We need a housing for the electronics that read a robot's motor sensors. It rides on the turning column, in oil mist and dust, and must reach IP65. We build 400 a year.

Take the middle of its underside as datum, z up. Two M6 threads in the column's flat pad lie at x 0, y ±40. The circuit board is 116 × 116 × 1.6, with M3 holes at ±52 both ways. A flat lid, 159 square, is held by M4 screws at ±72 both ways, over a soft seal.

Seven round sockets with M16 × 1.5 threads, 8 long, face +x. Their centres (y, z) are 24, 70; 0, 70; −24, 70; 36, 46; 12, 46; −12, 46 and −36, 46. Plugs are pulled by hand; there is no other load worth counting.

A closed metal box screens the sensor signals, and seven sockets need threads in its wall. I cast it in A356 in sand, with no core: the room opens upward and the outside narrows upward, both with 2° draft. At 400 a year a die wouldn't pay.

The two drafts make the wall about 6 mm at the rim and 12 at the floor. The sockets are bored square to the leaning wall. Its raw sand-cast face is too rough for their seals to reach IP65, so each socket seats on a spot face 22 across and 1 deep, square to its thread; that leaves the upper ones about 6.3 mm of thread.

The room's corners are cut off at 45°, which leaves solid metal for the M4 lid screws outside the sealed space. The board stands on four bosses at 20 mm, 12 above the 8 mm floor, so the M6 foot screws' 6 mm heads fit beneath it. Their two 6.6 mm holes pierce the sealed room's floor, and left bare they would let in oil mist and miss IP65. So the box is screwed down on a closed ring of liquid sealant round each hole, between the milled underside and the pad, whose threads are blind. The rings are laid anew whenever the box has been off.

The rim at 92, the underside, the tops of the bosses and the sockets' spot faces are milled flat; the other faces stay as cast.

CAD program (CadQuery, mm):

```python
"""Converter box."""

import math
import cadquery as cq

DRAFT = 2  # degrees, on sand castings
SLOPE = math.tan(math.radians(DRAFT))
PITCH = {3: 0.5, 4: 0.7}


def soft_wire(corners, reach, z):
    """A closed outline from (x, y): each corner is rounded over the reach along its two sides."""
    spots = [cq.Vector(x, y, z) for x, y in corners]
    ends = []
    for k, spot in enumerate(spots):
        before, after = spots[k - 1], spots[(k + 1) % len(spots)]
        ends.append((spot + (before - spot).normalized() * reach, spot + (after - spot).normalized() * reach))
    edges = []
    for k, (spot, (a, b)) in enumerate(zip(spots, ends)):
        edges.append(cq.Edge.makeBezier([a, a + (spot - a) * 0.55, b + (spot - b) * 0.55, b]))
        edges.append(cq.Edge.makeLine(b, ends[(k + 1) % len(spots)][0]))
    return cq.Wire.assembleEdges(edges)


def tapped_holes(points, z, d, depth):
    """The tapped holes, each with its deeper pilot drill, that go down from z."""
    pitch = PITCH[d]
    core, deep = round(d - pitch, 1), depth + 3 * pitch
    tool = (
        cq.Workplane("XZ")
        .polyline([(0, -deep - 0.3 * core), (core / 2, -deep), (core / 2, -depth), (d / 2, -depth), (d / 2, 0), (0, 0)])
        .close()
        .revolve(360, (0, 0, 0), (0, 1, 0))
        .val()
    )
    return cq.Workplane("XY", origin=(0, 0, z)).pushPoints(points).eachpoint(lambda loc: tool.moved(loc), True)


BOX_W, BOX_H, BOX_WALL, BOX_FLOOR, BOARD_Z = 166, 92, 6, 8, 20
BOARD_HOLES = [(x, y) for x in (-52, 52) for y in (-52, 52)]
LID_SCREWS = [(x, y) for x in (-72, 72) for y in (-72, 72)]
FOOT_SCREWS = [(0, y) for y in (-40, 40)]
FOOT_CLEAR = 6.6  # ISO 273 medium clearance hole
BOX_OUT = cq.Vector(1, 0, SLOPE).normalized()
SOCKET_D, SOCKET_DEPTH = 16, 14
SOCKET_SEAT, SOCKET_SUNK = 22, 1  # spot faces in the raw wall, for the sockets' seals
BOX_SOCKETS = [(24, 70), (12, 46), (0, 70), (-12, 46), (-24, 70), (-36, 46), (36, 46)]


def outside(z):
    a = BOX_W / 2 - (z + 3) * SLOPE
    return soft_wire([(-a, -a), (a, -a), (a, a), (-a, a)], 6, z)


def room(z):
    inset = (BOX_H + 3 - z) * SLOPE
    a, b = BOX_W / 2 - BOX_WALL - 3 - inset, BOX_W / 2 - 24 - inset
    return soft_wire([(u * s, v * s) for s in (1, -1) for u, v in ((a, -b), (a, b), (b, a), (-b, a))], 4, z)


# drafted walls
box = cq.Workplane(obj=cq.Solid.makeLoft([outside(0), outside(BOX_H)], True))
box = box.cut(cq.Workplane(obj=cq.Solid.makeLoft([room(BOX_H + 3), room(BOX_FLOOR)], True)))

# board seats on drafted bosses
boss_h = BOARD_Z - BOX_FLOOR + 1
boss_d = 10 + 3 * 0.3
boss = cq.Solid.makeCone((boss_d + boss_h * 0.3) / 2, boss_d / 2, boss_h)
box = box.union(
    cq.Workplane("XY", origin=(0, 0, BOX_FLOOR - 1))
    .pushPoints(BOARD_HOLES)
    .eachpoint(lambda loc: boss.moved(loc), True)
)

# board screws and lid screws
box = box.cut(tapped_holes(BOARD_HOLES, BOARD_Z, 3, 8))
box = box.cut(tapped_holes(LID_SCREWS, BOX_H, 4, 10))

# foot screws
box = box.cut(
    cq.Workplane("XY", origin=(0, 0, -1))
    .pushPoints(FOOT_SCREWS)  # a ring of liquid sealant under the box shuts each
    .circle(FOOT_CLEAR / 2)
    .extrude(BOX_FLOOR + 1)
)

# sockets, square to the drafted wall
seat_plane = cq.Plane(
    origin=cq.Vector(BOX_W / 2 - 3 * SLOPE, 0, 0) - BOX_OUT * SOCKET_SUNK,
    xDir=(0, 1, 0),
    normal=BOX_OUT,
)
socket_points = [(y, z / math.cos(math.radians(DRAFT))) for y, z in BOX_SOCKETS]
box = box.cut(
    cq.Workplane(seat_plane).pushPoints(socket_points).circle(SOCKET_SEAT / 2).extrude(SOCKET_SUNK + 1)
)
box = box.cut(
    cq.Workplane(seat_plane).pushPoints(socket_points).circle(SOCKET_D / 2).extrude(-SOCKET_DEPTH)
)

result = box
```
